- The tilt axis of a machine-tool rotary table is clamped by pinching two thin steel discs near their rims. This part keeps the second disc at its distance from the first.
- Ten M5 screws of class 12.9 on a 70 mm circle clamp both discs, each 0.5 mm thick, to the face of a bronze wheel hub of 82 mm diameter. A 60 mm spindle passes through the middle.
- A fixed plate, 0.5 mm thick with a 128 mm bore, stands between the discs. With the brake off it needs 0.15 mm of air on each side.
- The second disc passes up to 170 N m, half of the 340 N m that the brake holds, through this part to the hub. Count on a friction of 0.10, since everything runs in oil.
- It turns with the wheel, at up to 33 rpm.
- Quantity: 300 a year.

The thickness follows from the plate between the discs: 0.5 + 2 x 0.15 = 0.8 mm. That is a stock thickness of spring steel strip, so the part is a flat laser-cut ring and the strip sets the one size that matters.

One ring replaces ten loose washers, which could differ in thickness and tilt the disc. Its 82 mm rim matches the hub, so the second disc is backed as far out as the first. The fixed plate starts 23 mm further out.

The torque passes by friction. At the screw circle it is 170 / 0.035 = 4.9 kN, which at 0.10 needs 49 kN of clamping, or 4.9 kN from each screw. Under the first disc, where both discs' torques add, it is twice that: about 680 MPa in an M5. That is too much for class 8.8, but within the 970 MPa proof stress of class 12.9.

The 60.4 mm bore clears the spindle, and the ten holes are 5.5 mm, because the screws only clamp and need not locate the ring.

The model, in CadQuery:

```python
"""Tilt disc spacer."""

import cadquery as cq

CLEAR = {3: 3.4, 4: 4.5, 5: 5.5, 6: 6.6, 8: 9, 10: 11, 12: 13.5}
DISC_T = 0.5
DISC_GAP = 0.15
SPACER_T = DISC_T + 2 * DISC_GAP

bolts = 10
tail = 60
wheel_pcd = 70

bore = tail + 0.4
rim = wheel_pcd + 12
thick = SPACER_T

flat = (
    cq.Workplane("XY")
    .circle(rim / 2)
    .circle(bore / 2)
    .extrude(thick)
)
holes = (
    cq.Workplane("XY")
    .polarArray(wheel_pcd / 2, 0, 360, bolts)
    .circle(CLEAR[5] / 2)
    .extrude(thick)
)

result = flat.cut(holes)
```
